Under a conveyor table the belt returns over 3.67 m between two rollers, leaving them 804 mm above the floor; it is 2,160 mm wide, weighs 7.4 kg/m, is stretched with 2.2 kN and runs at 200 mm/s. Two supports 1,240 mm apart must keep it from sagging, and the face that slides on them is the one that later carries glass, in air with traces of acetic acid. Each support hangs under two side rails, whose undersides are at 800 mm and whose inner faces lie 1,140 mm from the centreline; a cabinet's roof at 760 mm, which starts 845 mm from the centreline, and its lip, 1,163 mm out, limit the room, and 240 supports are needed a year.

Left alone, the returning belt would hang 73 N/m × 3.67² / (8 × 2,160 N) = 57 mm down and rub on the cabinet's roof. Over 1,240 mm it hangs only about 6.5 mm, and each support carries at most 90 N.

For so little load a 40 × 30 mm tube with a 2 mm wall is enough: it sags about 3 mm under the belt and its own weight. Laid flat, it stays about 9 mm above the roof. At 2,320 mm long it laps 20 mm under each rail, where it is welded, and ends short of the cabinet's lip.

The material follows from the sliding. Paint would wear off onto the belt and then onto the glass, and bare carbon steel would rust in the acid air, so the tube is 304, left uncoated. Its rounded corners lead the belt on without an edge. It is simply sawn to length.

CAD program (CadQuery, mm):

```python
"""Belt skid. Origin in the middle of the tube, on the table's centreline and 785 above the floor; y runs across the table, z up."""

import cadquery as cq

LIGHT_WALL = 2
SKID = (40, 30)
SKID_L = 2320
HEAVY_WALL = 8


def tube_corner(wall):
    """Outside radius: twice the wall for a thin cold-formed tube like this one, 1.5 times for walls from HEAVY_WALL up."""
    return (1.5 if wall >= HEAVY_WALL else 2) * wall


def box_tube(w, h, wall, length, plane="XY"):
    """Hollow section, centred on the plane and square to it."""
    section = (
        cq.Sketch()
        .rect(w, h)
        .vertices()
        .fillet(tube_corner(wall))
    )
    bore = (
        cq.Sketch()
        .rect(w - 2 * wall, h - 2 * wall)
        .vertices()
        .fillet(tube_corner(wall) - wall)
    )
    start = cq.Workplane(plane).workplane(offset=-length / 2)
    return start.placeSketch(section).extrude(length).cut(
        start.placeSketch(bore).extrude(length, combine=False)
    )


result = box_tube(*SKID, LIGHT_WALL, SKID_L, "XZ")
```
